We need 2,000 a year of the panel that closes an incubator's top and holds a foam slab, 580 × 504 × 50 mm and 0.13 kg, against its underside; people see it and wipe it. Counted from the cabinet's middle (x), front face (y) and the ground (z), it lies flush at z 905 between side panels with inner faces at x ±309, on a front frame whose top flange is at z 904 and whose side flanges, up to z 900, reach back to y 25. Behind it is a rear cover at y 650, beside which the side panels' own rear flanges reach in to x ±288, and one M5 screw comes through each side panel at y 325.5, z 890. Toward the rear the panel also rests on a partition, whose top flange is at z 904 from y 569 to 585 and whose sides, at x ±307, stand between the panel's side flanges.

It carries little, so 1 mm DC01 sheet is enough once its edges are folded. It is punched, brushed at the edges, bent and powder coated.

The front edge stays flat and lies on the frame's flange. The side flanges are 22 mm deep and lie against the side panels. They start at y 27, 2 mm behind the frame's flanges, so the panel can be lowered straight in. The rear flange is 15 mm deep and ends at x ±284, which leaves 4 mm to the side panels' rear flanges.

One millimetre of steel gives an M5 screw little more than one turn. An extruded, tapped collar in each side flange makes it 2.3 mm, nearly three turns. The screws enter from the side, so the visible top has no holes.

The model, in build123d:

```python
"""Top panel. Heights count from its top face, which is 905 mm above the ground."""

from build123d import *

WIDTH = 620
DEPTH = 651
HEIGHT = 905
SHEET = 1
SIDE, REAR = WIDTH / 2, DEPTH - SHEET
INNER = SIDE - SHEET
FLANGE, REAR_FLANGE = 25, 22
COLLAR_H = {3: 1.0, 4: 1.1, 5: 1.3}
TOP_SCREW = (DEPTH / 2, 890)
WAYS = {"+X": (1, 0, 0), "-X": (-1, 0, 0), "+Y": (0, 1, 0), "-Y": (0, -1, 0), "+Z": (0, 0, 1), "-Z": (0, 0, -1)}
ACROSS = {"+X": "+Y", "-X": "-Y", "+Y": "-X", "-Y": "+X", "+Z": "+X", "-Z": "+X"}
UNDER = (Align.CENTER, Align.CENTER, Align.MAX)
CUT = Mode.SUBTRACT


def spot(way, level, place=(0, 0)):
    """A place on a face that looks that way; level is the face's own coordinate, place the other two."""
    origin = list(place)
    origin.insert("XYZ".index(way[1]), level)
    return Location(Plane(tuple(origin), WAYS[ACROSS[way]], WAYS[way]))


def spots(way, level, places):
    return [spot(way, level, place) for place in places]


def both(level, places):
    """The same places on the left and on the right."""
    return spots("-X", -level, places) + spots("+X", level, places)


def holes(where, d, depth=3):
    with Locations(*where):
        Cylinder(d / 2, depth, align=UNDER, mode=CUT)


def collars(where, d, t=SHEET):
    """Extruded and tapped holes."""
    with Locations(*where):
        Cylinder((d + t) / 2, t + COLLAR_H[d], align=UNDER)
    holes(where, d, t + COLLAR_H[d])


def bent(axis, points, t, start, end, r=None):
    """Bent sheet along an axis. The metal lies to the left of the points; r is the inside radius."""
    line = [Vector(*point) for point in points]
    normals = [(b - a).normalized().rotate(Axis.Z, 90) for a, b in zip(line, line[1:])]
    pairs = list(zip(normals[:1] + normals, normals + normals[-1:]))
    far = [point + (m + n) * (t / (1 + m.dot(n))) for point, (m, n) in zip(line, pairs)]
    with BuildPart() as sheet:
        with BuildSketch(spot({"X": "+X", "Y": "-Y", "Z": "+Z"}[axis], start)) as section:
            Polygon(*line, *far[::-1], align=None)
            for a, b, (m, n) in list(zip(line, far, pairs))[1:-1]:
                for corner, more in zip((a, b), (t, 0) if m.cross(n).Z > 0 else (0, t)):
                    fillet(section.vertices().sort_by_distance(corner)[0], (r or t) + more)
        extrude(amount=end - start, dir=WAYS["+" + axis])
    return sheet.part


with BuildPart() as top:
    add(bent("Y", [(INNER, -REAR_FLANGE), (INNER, 0), (-INNER, 0), (-INNER, -REAR_FLANGE)], SHEET, FLANGE + 2, REAR - 2.5))
    add(bent("X", [(REAR, -15), (REAR, 0), (0, 0)], SHEET, REAR_FLANGE + 3 - INNER, INNER - REAR_FLANGE - 3))
    with BuildSketch():
        Rectangle(2 * INNER, FLANGE, align=(Align.CENTER, Align.MIN))
        Rectangle(2 * INNER - 5, 2 * FLANGE, align=(Align.CENTER, Align.MIN))
    extrude(amount=-SHEET)
    collars(both(INNER, [(TOP_SCREW[0], TOP_SCREW[1] - HEIGHT)]), 5)

result = top.part
```
